The bonnet closes the body of a DN40 balancing valve and carries its spindle; 3,000 a year are needed, for water or oil at up to 150 °C and 16 bar (24 bar in test), with up to 4.3 kN of upward spindle thrust and 150 N m of tightening torque. Heights count from the body's 89 mm joint face: the body has a 74 mm bore down to -9.5 for a 69x3 O-ring, then an M72x2 thread to -30; a guide bush, 38.08 mm across and 32 mm long, stops at +15; a 30 mm nut rises to +55; and a gland bush, 22.04 mm across with a 30 mm flange and a 22x2 O-ring, bears at +64 and ends at +94.5. Outside, an M42x1.5 collar screws on between +78 and +87, a dial sleeve with an 18-point hole, 28.2 mm across flats, rests at +87 and must not turn, and a 25 mm washer runs at +95.

Pressure and the odd outline suit ductile iron, sand cast round one core, then turned in two chuckings and painted.

- **Body joint.** At 24 bar the 74 mm bore pushes up with 10.3 kN. About 12 mm of engaged M72x2 thread carries that at under 10 MPa in shear. The O-ring groove's 69.2 mm root leaves 2.4 mm for the 3 mm cord, a 20 % squeeze.
- **Tightening.** A cast hexagon, 63 mm across flats, takes the spanner above a 90 mm shoulder that lands on the joint face.
- **Inside.** Each bush has a bored seat and a shoulder. The gland's shoulder faces down, so thrust presses the bush home. The cored room between them is 35 mm wide, which clears the nut and leaves a 6.5 mm wall in the 48 mm tower.
- **Top.** A milled hexagon, 28 mm across flats and 8 mm high, keys the dial sleeve. Its wall round the 22 mm bore is 3 mm at the flats, enough because the main thrust ends lower down.

The part in CadQuery (millimetres):

```python
"""Bonnet."""

from math import sqrt
import cadquery as cq

STOCK = 2.5
BONNET_THREAD = 72
MOUTH_D = 74
BONNET_FOOT = 26
SHOULDER_D = 90
SHOULDER_H = 7.5
HEX_AF = 63
HEX_TOP = 26
TOWER_D, TOWER_LOW, TOWER_TOP = 48, 33, 67.5
COLLAR_THREAD = 42
THREAD_LOW = 72
BONNET_TOP = 87
SPIGOT_D, SPIGOT_AF, SPIGOT_TOP = 33, 28, 95  # the hexagon that keys the dial sleeve
BONNET_GROOVE, BONNET_RELIEF = (69.2, -6, -2), (69.2, -12, -8)  # grooves: root diameter, from, to
HOLLOW_D, ROOM_D, GUIDE_LOW, GUIDE_TOP, THRUST_Z = 56, 35, -6, 15, 64
GLAND_D = 22
GLAND_FLANGE_D = 30
GLAND_RING_D, GLAND_RING_H = 25.2, 3.2  # recess for an O-ring 22x2
GUIDE_D = 38


def turned(profile, rounds=None):
    """A (radius, height) outline revolved about Z; rounds gives a fillet radius by corner number."""
    section = cq.Sketch().polygon([*profile, profile[0]])
    for corner, radius in (rounds or {}).items():
        nearest = cq.selectors.NearestToPointSelector((*profile[corner], 0))
        section = section.reset().vertices(nearest).fillet(radius)
    return cq.Workplane("XZ").placeSketch(section.reset()).revolve(360, (0, 0, 0), (0, 1, 0))


def tube(outer, low, high, inner=0):
    return turned([(inner / 2, low), (outer / 2, low), (outer / 2, high), (inner / 2, high)])


def groove(root, low, high):
    return tube(root + 20, low, high, root)


def hex_bar(across, low, high):
    return cq.Workplane("XY", origin=(0, 0, low)).polygon(6, 2 * across / sqrt(3)).extrude(high - low)


BONNET_BELOW = [(BONNET_THREAD / 2 - 1.5, -BONNET_FOOT), (BONNET_THREAD / 2, 1.5 - BONNET_FOOT), (BONNET_THREAD / 2, BONNET_RELIEF[2] - 1),
                (MOUTH_D / 2 - 0.05, BONNET_RELIEF[2] - 1), (MOUTH_D / 2 - 0.05, 0), (SHOULDER_D / 2 - 1, 0), (SHOULDER_D / 2, 1)]
BONNET_ABOVE = [(SPIGOT_D / 2 - 0.8, SPIGOT_TOP), (SPIGOT_D / 2, SPIGOT_TOP - 0.8), (SPIGOT_D / 2, BONNET_TOP), (COLLAR_THREAD / 2 - 1, BONNET_TOP),
                (COLLAR_THREAD / 2, BONNET_TOP - 1), (COLLAR_THREAD / 2, THREAD_LOW), (TOWER_D / 2, TOWER_TOP)]
GUIDE_SEAT = [(GUIDE_D / 2, -BONNET_FOOT), (GUIDE_D / 2, GUIDE_TOP), (ROOM_D / 2 - 0.5, GUIDE_TOP), (ROOM_D / 2 - 0.5, GUIDE_TOP + 7)]
GLAND_SEAT = [(GLAND_FLANGE_D / 2 + 0.5, GUIDE_TOP + 7), (GLAND_FLANGE_D / 2 + 0.5, THRUST_Z), (GLAND_RING_D / 2 + 0.6, THRUST_Z), (GLAND_RING_D / 2, THRUST_Z + 1),
              (GLAND_RING_D / 2, THRUST_Z + GLAND_RING_H), (GLAND_D / 2, THRUST_Z + GLAND_RING_H)]


def bonnet_outside():
    """The faces of the bonnet that stay as cast: shoulder, hexagon and tower."""
    corner = HEX_AF / sqrt(3)
    # the line where the hexagon meets the sloping shoulder
    hexagon_foot = cq.selectors.BoxSelector((-corner, -corner, SHOULDER_H + 1.5), (corner, corner, SHOULDER_H + 4))
    return (
        hex_bar(HEX_AF, SHOULDER_H - 2, SHOULDER_H - 2 + TOWER_LOW)
        .edges("|Z").fillet(3)
        .intersect(turned([(0, 0), (corner, 0), (corner, HEX_TOP), (TOWER_D / 2, TOWER_LOW), (0, TOWER_LOW)]))
        .union(turned([(0, 0), *BONNET_BELOW[-2:], (SHOULDER_D / 2, SHOULDER_H), (0, SHOULDER_H + 11)], {3: 2}))
        .edges(hexagon_foot).fillet(2)
        .union(turned([(0, HEX_TOP), (TOWER_D / 2 + 6, HEX_TOP), (TOWER_D / 2 + 6, TOWER_LOW - 4.5), (TOWER_D / 2, TOWER_LOW), (TOWER_D / 2, TOWER_TOP), (0, TOWER_TOP)], {3: 3}))
    )


def bonnet_hollow():
    """The cored rooms below and above the guide."""
    guide, mouth = ROOM_D / 2 - STOCK, -BONNET_FOOT - STOCK
    return turned([(0, mouth), (HOLLOW_D / 2, mouth), (HOLLOW_D / 2, GUIDE_LOW - 6), (guide, GUIDE_LOW), (guide, GUIDE_TOP + 3),
                   (ROOM_D / 2, GUIDE_TOP + 6), (ROOM_D / 2, THRUST_Z - 6), (0, THRUST_Z - 2)], {2: 4, 3: 2, 4: 2, 5: 2, 6: 3})


result = (
    bonnet_outside()
    .union(turned([(0, -BONNET_FOOT), *BONNET_BELOW[:-2], (0, 0)]))
    .union(turned([(0, SPIGOT_TOP), *BONNET_ABOVE, (0, TOWER_TOP)]))
    .cut(groove(*BONNET_GROOVE))
    .cut(groove(*BONNET_RELIEF))
    .cut(bonnet_hollow())
    .cut(turned([(0, -BONNET_FOOT), *GUIDE_SEAT, *GLAND_SEAT, (GLAND_D / 2, SPIGOT_TOP), (0, SPIGOT_TOP)]))
    .cut(tube(COLLAR_THREAD, BONNET_TOP, SPIGOT_TOP).cut(hex_bar(SPIGOT_AF, BONNET_TOP, SPIGOT_TOP)))
)
```
